Copper coils must be kept off the steel in the eight slots of a small motor's stator, and each slot needs one of these: 24,000 a year. The poles stand 45° apart and are 2.7 mm wide; from the motor's axis, the back of each pole's shoe is at 9.2 mm and the slot's floor at 12.1 mm, in two flats that each stand square to a pole. A winding needle of 0.6 mm works through a 0.9 mm mouth between the shoes. The stack is 31.15 mm long, give or take 0.2, and an insulating plate closes each end. Windings reach 115 °C on up to 40 V, and every tenth of a millimetre taken here is lost to copper.

Room for copper decides this part, so it is film and not a moulding: polyester 0.19 mm thick, which suits a class B winding at 115 °C. It is die-cut flat and creased hot along five lines, with 0.2 mm inside radii. It then springs out against the slot's walls and needs no glue.

Its two lips fold over the backs of the shoes and end 3.2 mm from each pole's middle. The shoe's edge is at about 3.3 mm there, so all but the last 0.1 mm of the steel behind the shoe is covered, and the mouth stays open for the needle.

The end plates shut it in, and should seat on the steel and not on the film. At 31.0 mm it would be 0.15 shorter than the nominal stack but 0.05 longer than the shortest, 30.95, and there it would hold a plate off the steel. So it is 30.8 mm long, 0.15 under the shortest stack. The longest, 31.35, then leaves at most 0.55 mm of steel bare, which the taut wire spans from film to plate.

CAD program (CadQuery, mm):

```python
"""Slot liner. Creased film that springs out against the slot's walls; the two insulators shut it in."""

import math
import cadquery as cq

SHEET = 0.35
STATOR_SHEETS = 89
POLES = 8
POLE_W = 2.7
SHOE_BACK = 9.2  # from the axis to the back of each pole's shoe
YOKE = 12.1  # from the axis to the slots' floor
STACK_L = STATOR_SHEETS * SHEET
LINER_PLAY, LINER_T, LINER_R = 0.01, 0.19, 0.2  # polyester film, class B
LINER_LIP = 3.2  # from the pole's middle
LINER_L = STACK_L - 0.35  # 0.15 under the shortest stack, which is 0.2 under the nominal
LINED = LINER_PLAY + LINER_T


def liner_line(inset):
    """One face of a slot liner, from lip to lip."""
    half = math.radians(180 / POLES)
    shoe, side, floor = SHOE_BACK + inset, POLE_W / 2 + inset, YOKE - inset
    lower = [
        (x * math.cos(half) + y * math.sin(half), y * math.cos(half) - x * math.sin(half))
        for x, y in ((shoe, LINER_LIP), (shoe, side), (floor, side))
    ]
    return [*lower, (floor / math.cos(half), 0), *[(x, -y) for x, y in reversed(lower)]]


outer, inner = liner_line(LINER_PLAY), liner_line(LINED)
liner = cq.Workplane("XY").polyline([*outer, *reversed(inner)]).close().extrude(LINER_L)
for line, radius in ((outer, LINER_R + LINER_T), (inner, LINER_R)):
    liner = (
        liner.edges("|Z")
        .filter(lambda e: any(math.dist(e.Center().toTuple()[:2], corner) < 0.01 for corner in line[1:-1]))
        .fillet(radius)
    )

result = liner
```
